This plate carries a 2.7 kg print-head box in and out on two small guide rails. Datum: midway between the two guide blocks, on their top faces; x toward the wall, y off the blocks, z up.

- Blocks at z ±50, each with four M3 threads 20 × 20 apart, 3.5 deep.
- A fixed 6 mm pin stands at x 35 in the zero position and rises 7 above the blocks. It must stop the slide hard at −30 and +45.
- The box's rear wall bolts on at x −25 and its front wall at x 107. Both have holes for M4 at z ±22 and ±66, y 4.
- The front wall carries the heads and must stay square when refitted. It has two 4 mm dowel holes at z ±58, y 4.
- Two cable-tie mounts are held by M4 screws from the blocks' side, at x 78, z 32 and −52.
- The feed pushes with up to 170 N.
- 300 a year.

Threads and dowels in the plate's edges set its thickness. At 8 mm, an M4 thread on the middle line has 2 mm of metal on each side. The plate is 132 × 156 mm, milled from 6061-T6 so that its ends are true, and anodised black.

- **Blocks:** eight M3 holes, counterbored 3 deep. That leaves 5 under the heads, so an M3 × 8 screw enters the block by 3 and can't bottom.
- **Stop:** a slot 7 wide and 81 long, the 75 mm stroke plus the 6 mm pin. At 170 N the pin presses with 170 / (6 × 7) = 4 MPa.
- **Walls:** four M4 threads, 10 deep, in each end. The front end also has two reamed 3.98 mm holes, 116 apart, whose dowels bring the front wall back to the same place.
- **Openings:** two 4.5 mm holes for the tie mounts, and three windows near the front end.

The part in CadQuery (millimetres):

```python
"""Slide plate. The brief's datum lies at x 170, y 13, z 0 here; the axes point the same ways."""

import cadquery as cq

PITCH = {3: 0.5, 4: 0.7, 5: 0.8, 6: 1, 8: 1.25}  # ISO metric coarse
CLEAR = {3: 3.4, 4: 4.5, 5: 5.5, 6: 6.6, 8: 9}  # ISO 273 medium
TIGHT = 0.02
PLATE = 8
SINK_M3 = (6, 3)
FEED_RANGE = (-30, 45)
WAY_Z = 50
SHOE_X = 170
SHOE_H = 13
SHOE_HOLES = 20
SHOE_SCREWS = [(SHOE_X + a * SHOE_HOLES / 2, s * WAY_Z + b * SHOE_HOLES / 2) for s in (-1, 1) for a in (-1, 1) for b in (-1, 1)]
STOP_X = 205
STOP_D = 6
STOP_SLOT = 7
SLIDE_X0 = 145
SLIDE_X1 = 277
HEAD_H = 156
SLIDE_MID, SLIDE_END_HOLES, EDGE_THREAD = SHOE_H + PLATE / 2, (-66, -22, 22, 66), 10
SLIDE_WINDOWS, TIE_SCREWS = [(264, 44, 16, 18), (266, 0, 14, 24), (264, -44, 16, 18)], [(248, 32), (248, -52)]
SLIDE_PIN, SLIDE_PINS, SLIDE_PIN_DEPTH = (4, 16), (-58, 58), 9  # two dowels square the head plate to the slide


def drill_depth(size, thread):
    return thread + 3 * PITCH[size]


STOP_SLOT_X, STOP_SLOT_L = STOP_X - sum(FEED_RANGE) / 2, FEED_RANGE[1] - FEED_RANGE[0] + STOP_D

front = cq.Workplane("XZ", origin=(0, SHOE_H, 0))
back = cq.Workplane("ZX", origin=(0, SHOE_H + PLATE, 0))  # local x is z, local y is x

part = cq.Workplane("XY", origin=(SLIDE_X0, SHOE_H, -HEAD_H / 2)).box(
    SLIDE_X1 - SLIDE_X0, PLATE, HEAD_H, centered=False
)
part = (
    part.copyWorkplane(back)
    .pushPoints([(z, x) for x, z in SHOE_SCREWS])
    .cboreHole(CLEAR[3], *SINK_M3)
)
part = part.copyWorkplane(front).pushPoints(TIE_SCREWS).hole(CLEAR[4])
part = (
    part.copyWorkplane(front)
    .pushPoints([(STOP_SLOT_X, 0)])
    .slot2D(STOP_SLOT_L, STOP_SLOT)
    .cutBlind(-PLATE)
)
for x, z, width, height in SLIDE_WINDOWS:
    pane = cq.Sketch().rect(width, height).vertices().fillet(3.5)
    part = part.copyWorkplane(front).pushPoints([(x, z)]).placeSketch(pane).cutBlind(-PLATE)

# Blind threads, drilled three pitches deeper.
for x, way in ((SLIDE_X0, 1), (SLIDE_X1, -1)):
    end = cq.Workplane("YZ", origin=(x, SLIDE_MID, 0))
    spots = [(0, z) for z in SLIDE_END_HOLES]
    part = part.copyWorkplane(end).pushPoints(spots).circle(4 / 2).cutBlind(way * EDGE_THREAD)
    part = (
        part.copyWorkplane(end)
        .pushPoints(spots)
        .circle((4 - PITCH[4]) / 2)
        .cutBlind(way * drill_depth(4, EDGE_THREAD))
    )

part = (
    part.copyWorkplane(cq.Workplane("YZ", origin=(SLIDE_X1, SLIDE_MID, 0)))
    .pushPoints([(0, z) for z in SLIDE_PINS])
    .circle((SLIDE_PIN[0] - TIGHT) / 2)
    .cutBlind(-(SLIDE_PIN_DEPTH + 2))
)

result = part
```
